Design the left wall of a power chair's welded frame. Measure x forward from the rear axle and z up from the ground. The wall's inner face stands 152 mm from the chair's middle and meets a 3 mm floor at z 82 to 85.

It carries, at (x, z):
- gearmotor: 44 mm pilot at (0, 160), four M8 screws on a 58 mm square around it
- side beam, against the outer face: M8 at (140, 142), (330, 128), (440, 124)
- 17 mm front axle (555, 125); 10 mm footplate pin (572, 101)
- 34 mm cross tube (114, 305); cable grommet for a 16 mm hole (152, 316)
- anti-tip wheel, M8 (−148, 103), its middle 13 mm outside the outer face

A deck lies on top at z 367, with M6 screws at x −12, 200 and 395, 170 mm from the middle.

Loads: 90 N m from the motor, 1,130 N upward at the anti-tip wheel. The tyre starts 196 mm from the middle. Wet use; 500 a year.

Every neighbour but the deck sits in or against one flat wall, so this is a single 3 mm S235 sheet, laser cut with all its holes and folded once. Only its tail needs a second piece, a small welded pad. S235 welds readily to the floor, and the frame is powder coated afterwards.

The fold turns the top edge outward into a 29 mm flange, out to 181 mm from the middle. That puts the deck's screws outside the tray and stays clear of the tyre. Holes of 8.7 mm in it take pressed-in M6 nuts, since 3 mm is too thin for a good thread.

The motor's 90 N m puts 90 / (4 × 0.041) = 550 N on each screw, or 23 MPa of bearing pressure in the sheet.

The wall runs back to x = −168 to hold the anti-tip wheel. Where this tail leaves the body it is 68 mm deep: 1,130 × 63 / 2,312 = 31 MPa in the plane of the sheet, without counting the floor.

The wheel also bends the wall sideways, as its load acts 14.5 mm from the middle of the sheet: 1,130 × 14.5 = 16,400 N mm. Spread over some 40 mm of sheet just above the floor, that is 16,400 × 6 / (40 × 3²) = 273 MPa, more than the 235 MPa at which S235 yields. The sheet alone is too weak for this, so the tail has a 5 mm S235 pad on its inner face, from x = −168 to −118 and z 85 to 113, welded to wall and floor, with a 9 mm hole for the wheel's bolt. Over the same 40 mm the pad alone bears the moment at 98 MPa, and it spreads it over 50 mm of the floor, at 16,400 × 6 / (50 × 3²) = 219 MPa, which is close to yield but under it. The pad can't be longer or higher, as the rear panel between the walls comes off past it: 30 mm back from x = −85, up from z 92 to 114, then back over the pad. That leaves no room for a bead on the pad's top, so 3 mm beads join its foot to the floor and its rear end to the wall, a 2 mm bead joins its front end, which the panel passes at 3 mm, and the top edge is sealed after coating. The wheel's load lifts the pad's outer edge, which the bead at its foot can't hold alone, so wall and floor are also welded from below along the pad: 16,400 / 5 = 3,280 N on 50 × 2 mm of weld, or 33 MPa.

The wheel's bolt now passes 26 mm of sleeve, 3 of wall, 5 of pad and 9.2 of locknut, 43.2 mm in all. The anti-tip wheel's designer is asked for an M8 × 45 in place of the M8 × 40.

A 110 × 90 mm window with 20 mm corners lies at (228, 295).

The model, in build123d:

```python
"""Left side."""

import math
from functools import cache
from build123d import *

SIDES = RIGHT, LEFT = -1, 1
CLEAR = {3: 3.4, 4: 4.5, 5: 5.5, 6: 6.6, 8: 9, 10: 11}
REAR_R, FRONT_R, WHEELBASE = 160, 125, 555
REAR, FRONT = (0, REAR_R), (WHEELBASE, FRONT_R)
SHEET = 3
BEND_R = 4
TRAY_Y, FLOOR_Z, TRAY_TOP, FLANGE_Y = 155, 85, 367, 181
INSIDE_Y = TRAY_Y - SHEET
TRAY_TAIL, TRAY_BACK, TRAY_SHOULDER, TRAY_NOSE = -168, -85, 414, 650
TRAY_SIDE = [(TRAY_TAIL, 70), (TRAY_NOSE, 70), (TRAY_NOSE, 102), (540, 172), (452, 172), (TRAY_SHOULDER, 352), (TRAY_SHOULDER, 380),
             (TRAY_BACK, 380), (TRAY_BACK, 150), (TRAY_TAIL, 120)]
DECK_SCREWS = [(x, s * 170) for s in SIDES for x in (-12, 200, 395)]
SIDE_WAY = (152, 316)
PLUG_WAY_D = 16
MOTOR_HOLES = [(i * 29, REAR_R + j * 29) for i in (-1, 1) for j in (-1, 1)]
BEAM_BOLTS = [(140, 142), (330, 128), (440, 124)]
TIPPER = (-148, 103)
TIPPER_PAD = 50, 5, 28  # length, thickness, height: the rear panel comes off past it
AXLE_D = 17
PIVOT = (114, 305)
TUBE_D = 34
FOOT_HINGE = (572, 101)
FOOT_PIN_D = 10


def slope(angle):
    return math.tan(math.radians(angle))


def outline(corners):
    """A face through corners (x, y) or (x, y, radius)."""
    turn = sum(a[0] * b[1] - a[1] * b[0] for a, b in zip(corners, [*corners[1:], corners[0]]))
    face = Face(Wire.make_polygon([c[:2] for c in (corners if turn > 0 else corners[::-1])]))
    for x, y, r in (c for c in corners if len(c) > 2 and c[2]):
        face = face.fillet_2d(r, [face.vertices().sort_by_distance((x, y, 0))[0]])
    return face if face.normal_at().Z > 0 else Face(Wire([e.reversed() for e in face.outer_wire().order_edges()[::-1]]))


def moved_in(path, by, closed=False):
    """Corners (x, y, radius) of a path, moved to its right by so much."""
    out = []
    for k, (x, y, r) in enumerate(path):
        ways = [(Vector(path[(i + 1) % len(path)][:2]) - Vector(path[i][:2])).normalized() for i in (k - 1, k) if closed or 0 <= i < len(path) - 1]
        a, b = ways[0], ways[-1]
        shift = (a + b).cross(Vector(0, 0, 1)) * (by / (1 + a.dot(b)))
        out.append((x + shift.X, y + shift.Y, r and r + by * math.copysign(1, a.cross(b).Z)))
    return out


def strip(middle, width):
    """A band about a path of corners (x, y, radius)."""
    return outline(moved_in(middle, -width / 2) + moved_in(middle, width / 2)[::-1])


def folded(points, thickness, radius=BEND_R):
    """The section of bent sheet that lies to the right of a path."""
    middle = moved_in([(*p, radius + thickness / 2 if 0 < k < len(points) - 1 else 0) for k, p in enumerate(points)], thickness / 2)
    return strip([(x, y, r and radius + thickness / 2) for x, y, r in middle], thickness)


def post(points, d, z0, z1, draft=0, mode=Mode.ADD):
    """Round posts along z, d across at z0, that narrow toward z1 by draft."""
    far, length = d / 2 - abs(z1 - z0) * slope(draft), abs(z1 - z0)
    planes = [Plane((*p, z0), x_dir=(1, 0, 0), z_dir=(0, 0, z1 - z0)) for p in points]
    add([Solid.make_cone(d / 2, far, length, p) if draft else Solid.make_cylinder(d / 2, length, p) for p in planes], mode=mode)


def bore(points, d, z0, z1, draft=0):
    post(points, d, z0, z1, draft, Mode.SUBTRACT)


SIDE_VIEW = Plane.XZ  # x forward, y up, z to the rider's right
END_VIEW = Plane.YZ  # x to the rider's left, y up, z forward


def across(points, d, half=200):
    """Holes from side to side at points (x, z)."""
    add([Solid.make_cylinder(d / 2, 2 * half, Plane((x, -half, z), z_dir=(0, 1, 0))) for x, z in points], mode=Mode.SUBTRACT)


CLINCH_HOLE = 8.7


@cache
def make_right_side():
    """It carries a motor, a beam and the deck, and runs out to the anti-tip wheel."""
    with BuildPart() as part:
        extrude(END_VIEW * folded([(-FLANGE_Y, TRAY_TOP), (-INSIDE_Y, TRAY_TOP), (-INSIDE_Y, FLOOR_Z - SHEET)], SHEET), 700, both=True)
        extrude(SIDE_VIEW * outline(TRAY_SIDE), 200, both=True, mode=Mode.INTERSECT)
        add(Solid.make_box(*TIPPER_PAD, Plane((TRAY_TAIL, -INSIDE_Y, FLOOR_Z))))  # welded on; it takes the anti-tip wheel's sideways moment to the floor
        across([REAR], 44.3)
        across([FRONT], AXLE_D + 0.3)
        across([PIVOT], TUBE_D + 0.3)
        across([SIDE_WAY], PLUG_WAY_D)
        across(MOTOR_HOLES + BEAM_BOLTS + [TIPPER], CLEAR[8])
        across([FOOT_HINGE], CLEAR[FOOT_PIN_D])
        with BuildSketch(SIDE_VIEW):
            with Locations((228, 295)):
                RectangleRounded(110, 90, 20)
        extrude(amount=200, both=True, mode=Mode.SUBTRACT)
        bore(DECK_SCREWS, CLINCH_HOLE, TRAY_TOP - SHEET, TRAY_TOP)
    return part.part


make = make_right_side

with BuildPart() as part:
    add(make().mirror(Plane.XZ))

result = part.part
```
